A rotating brush hangs between two side plates of a welded frame. One design serves both sides; 100 a year.

From the brush axis:

- A 34 tube butts on the inner face, 112 ahead and 170 up.
- A 60 square beam lies behind; its front face is 175 back, from 80 to 140 up.
- On the left, a 40 square tie rests on the plate's top edge, centred 142 back, its underside 176 up.
- The bearing housing bolts on outside: spigot 70, four M10 screws on a 90 circle at 45°.
- On the left, two M5 screw heads, 9.5 across, stand against the inner face: one 100 back and 76 up, the other 44 ahead and 151 up.

The brush's 25 shaft is longer than the gap between the plates, and the brush is fitted from below after welding. At overload a chain pulls the bearing up with 3.3 kN. Wet grit everywhere.

The plate hangs a bearing well below a tube and a beam, so I make it a V: two legs run down to a 120 round boss at the point, and the middle is cut out. The narrower leg is about 43 wide. Even alone it would carry the straight pull at 3,300 / (43 × 10) = 8 MPa. But it leans, so alone it would also bend: its narrowest section lies 100 ahead of the axis, which adds 3,300 × 100 / (10 × 43² / 6) = 107 MPa. Together that is about half of S235's 235 MPa, and the other leg takes most of the bending away.

It is laser-cut from 10 mm S235, which welds to its neighbours and gives the M10 screws a thread as deep as their diameter. No nuts are needed inside, beside the brush.

Because the shaft is longer than the gap, a 28 slot opens downward from the 70.5 bearing hole. The brush rises into place, then the housings slide on from outside and centre it. The slot passes between the lower two screws.

The rear edge meets the beam over 54 for its weld, and the top edge is level at 176 for the tie. A 12 hole clears the rear screw head; the front one stands in the cut-out.

The model, in OpenSCAD:

```openscad
// End plate. A V whose point carries the bearing of the brush, here called roller; the shaft comes in through the slot from below.
//
// x points back and y up. The brush axis is at ROLLER, not at the origin; the left plate's inner face is z = 0.
// In the code, the names y and z hold the brush axis's x and y.

$fn = 96;

PLATE_T = 10;
ROLLER = [-700, 160];
SHAFT_D = 25;
HOOD_R = 170;
HOOD_TOP = ROLLER[1] + HOOD_R;
BEAM = [-495, 270];
BEAM_W = 60;
FRONT_BAR = [-812, 330];
STRAP_T = 6;
STRAP_TOP = HOOD_TOP + STRAP_T;
UNIT_PCD = 90;
UNIT_SPIGOT = 70;

BEAM_FRONT = BEAM[0] - BEAM_W / 2;
BEAM_TOP = BEAM[1] + BEAM_W / 2;
PAN_SCREW = ROLLER + [100, 76];

y = ROLLER[0];
z = ROLLER[1];
top = STRAP_TOP;
eps = 1;

function xy(c) = [c[0], c[1]];
function unit(v) = v / norm(v);

// Points of the arc of radius r that rounds the corner at here.
function arc(before, here, after, r, steps = 24) =
    let (
        a = unit(before - here),
        b = unit(after - here),
        half = acos(a * b) / 2,
        centre = here + unit(a + b) * r / sin(half),
        first = here + a * r / tan(half) - centre,
        start = atan2(first[1], first[0]),
        sweep = sign(cross(b, a)) * (180 - 2 * half)
    )
    [for (i = [0:steps])
        let (t = start + sweep * i / steps)
        centre + r * [cos(t), sin(t)]];

// Draws a polygon; a corner [x, y, r] is rounded.
module outline(corners) {
    n = len(corners);
    polygon([
        for (k = [0:n - 1])
            let (
                c = corners[k],
                before = xy(corners[(k + n - 1) % n]),
                after = xy(corners[(k + 1) % n])
            )
            each len(c) > 2 ? arc(before, xy(c), after, c[2]) : [c]
    ]);
}

module plate_profile() {
    difference() {
        union() {
            outline([
                [FRONT_BAR[0] - 36, FRONT_BAR[1] + 22, 18],
                [y - 56, z + 10],
                [y + 50, z - 20],
                [y + 128, z + 82, 20],
                [BEAM_FRONT, BEAM_TOP - BEAM_W + 6],
                [BEAM_FRONT, top, 10],
                [-770, top, 30],
                [FRONT_BAR[0] + 12, FRONT_BAR[1] + 22, 18]
            ]);
            translate(ROLLER) circle(60);
        }

        outline([[-786, top - 14, 5], [y + 6, z + 30, 22], [-606, top - 14, 5]]);

        // shaft slot
        hull()
            for (drop = [0, 100])
                translate([y, z - drop]) circle(d = SHAFT_D + 3);

        translate(ROLLER) {
            circle(d = UNIT_SPIGOT + 0.5);
            for (angle = [45:90:315])
                rotate(angle) translate([UNIT_PCD / 2, 0]) circle(d = 10);
        }
        translate(PAN_SCREW) circle(d = 12);
    }
}

linear_extrude(height = PLATE_T) plate_profile();
```
